Plate joining the top of a carton gripper, 150 a year. Origin on the tool axis, x along the gripper.

Below: two 40 mm beams with M8 slots, centred at y = ±105, from x = -230 to 420, 250 mm over both; jaw bolts M8 at x = -209 and -190 in the beams' lines; a cylinder bracket, M8 at (163, ±38), pulling 900 N 40 mm under the plate.

Above: a mounting plate with M8 at (±125, ±105), two pressed 8 mm dowels at (±100, 0), and screw heads that hang 10 mm down within a 141 mm circle.

On top: a valve, M4 at (320, -66) and (365, -66), with 10 mm stubs pointing down at (334, -55), (351, -55) and (342.5, -72); air fittings, M4 at (228, -52), (218, -62), (269, -93) and (278, -102). An M12 sensor hangs at (-112, -62).

The beams take the bending; the plate keeps them parallel and carries the air parts. So it covers them exactly, 650 x 250 mm, and needs only 8 mm. That gives the M4 threads two diameters and the dowels a sound bearing. The cylinder's pull makes just 900 × 0.04 = 36 N m.

It is 6061-T6, since every gram here counts against the payload, laser-cut and anodised.

A 150 mm hole clears the hanging screw heads, so the mounting plate lies flat. One dowel enters a round hole of 8.05 mm, the other a slot 10 mm long that points to the first. The pair fixes the angle without fighting over the 200 mm between them. A laser is too rough for 0.05 mm of play, so hole and slot are milled after it, in one holding.

Two more screws hold each beam, at x = 190 and 400. The valve's stubs pass through 13 mm holes, and the sensor through one of 12.5 mm.

The model, in build123d:

```python
"""Top plate."""

import math
from build123d import *

UP = (0, 0, 1)
DOWN = (0, 0, -1)
ON_BASE = (Align.CENTER, Align.CENTER, Align.MIN)
CLEAR = {3: 3.4, 4: 4.5, 5: 5.5, 6: 6.6, 8: 9, 10: 11, 12: 13.5, 16: 20}
DOWEL_PLAY, DOWEL_GIVE = 0.05, 2  # a dowel's slot is that much wider and longer than the dowel
EDGE_BREAK = 0.3  # plates too large for the tumbler have their cut edges broken at the bench


def grid(xs, ys):
    return [(x, y) for x in xs for y in ys]


def both(size):
    return -size, size


def shifted(points, *centres):
    return [(x + u, y + v) for u, v in centres for x, y in points]


def at_z(z, points):
    return [(x, y, z) for x, y in points]


TOP_PLATE_X = (-230, 420)
TOP_PLATE_T = 8
GRIPPER_W = 250
BEAM_Y = 105
HUB_PLATE_SCREWS, TOP_PLATE_SCREWS = grid(both(125), both(BEAM_Y)), grid((190, 400), both(BEAM_Y))
HUB_PLATE_DOWELS = grid(both(100), [0])
JAW_BOLT_X = (-209, -190)
JAW_BOLTS = grid(JAW_BOLT_X, both(BEAM_Y))  # through top plate and beam into the steel angle that carries the fixed jaw
CYLINDER_X = 155
MOUNT = (16, 100, 80)
MOUNT_SCREWS = both(38)
VALVE, VALVE_SCREWS, VALVE_PORTS = (360, -66), grid([-40, 5], [0]), grid((-26, -9), [11])
VALVE_PLUG = (-17.5, -6)
VALVE_WAY = 13
CARTON_SENSOR = (-112, -62)
AIR_SET, AIR_SET_TURN = (228, -52), -45  # the branch fitting, and in line with it the regulator
BRANCH_SCREWS = grid([0], (0, -14))
REGULATOR_SCREWS = grid((58, 71), [0])
AIR_SET_SCREWS = BRANCH_SCREWS + REGULATOR_SCREWS


def facing(points, way=UP):
    return [Plane(point, z_dir=way).location for point in points]


def holes(points, diameter, depth, way=DOWN):
    with Locations(*facing(points, way)):
        Cylinder(diameter / 2, depth, align=ON_BASE, mode=Mode.SUBTRACT)


def dowel_slot(point, diameter):
    """Points to the z axis, and so takes up the error in the distance to the other dowel."""
    x, y, z = point
    with BuildSketch(Plane.XY.offset(z)) as slot:
        with Locations((x, y)):
            SlotOverall(diameter + DOWEL_GIVE, diameter + DOWEL_PLAY, math.degrees(math.atan2(y, x)))
    return slot.sketch


def break_edges():
    """Round both faces of a plate, before its screw holes go in."""
    chamfer(edges().filter_by(Plane.XY), EDGE_BREAK)


def block(xs, ys, zs, mode=Mode.ADD):
    with Locations((sum(xs) / 2, sum(ys) / 2, sum(zs) / 2)):
        Box(*(abs(b - a) for a, b in (xs, ys, zs)), mode=mode)


MOUNT_TOP_SCREWS = grid([CYLINDER_X + MOUNT[0] / 2], MOUNT_SCREWS)
BOX_SCREWS = shifted(VALVE_SCREWS, VALVE) + shifted([tuple(Vector(point).rotate(Axis.Z, AIR_SET_TURN))[:2] for point in AIR_SET_SCREWS], AIR_SET)
VALVE_WAYS = shifted([*VALVE_PORTS, VALVE_PLUG], VALVE)

with BuildPart() as plate:
    block(TOP_PLATE_X, both(GRIPPER_W / 2), (0, TOP_PLATE_T))
    break_edges()
    holes([(0, 0, TOP_PLATE_T)], 150, TOP_PLATE_T)
    holes(at_z(TOP_PLATE_T, HUB_PLATE_SCREWS + TOP_PLATE_SCREWS + JAW_BOLTS + MOUNT_TOP_SCREWS), CLEAR[8], TOP_PLATE_T)
    holes(at_z(TOP_PLATE_T, BOX_SCREWS), 4, TOP_PLATE_T)
    holes([(*HUB_PLATE_DOWELS[0], TOP_PLATE_T)], 8 + DOWEL_PLAY, TOP_PLATE_T)
    extrude(dowel_slot((*HUB_PLATE_DOWELS[1], 0), 8), TOP_PLATE_T, mode=Mode.SUBTRACT)
    holes([(*CARTON_SENSOR, TOP_PLATE_T)], 12.5, TOP_PLATE_T)
    holes(at_z(TOP_PLATE_T, VALVE_WAYS), VALVE_WAY, TOP_PLATE_T)

result = plate.part
```
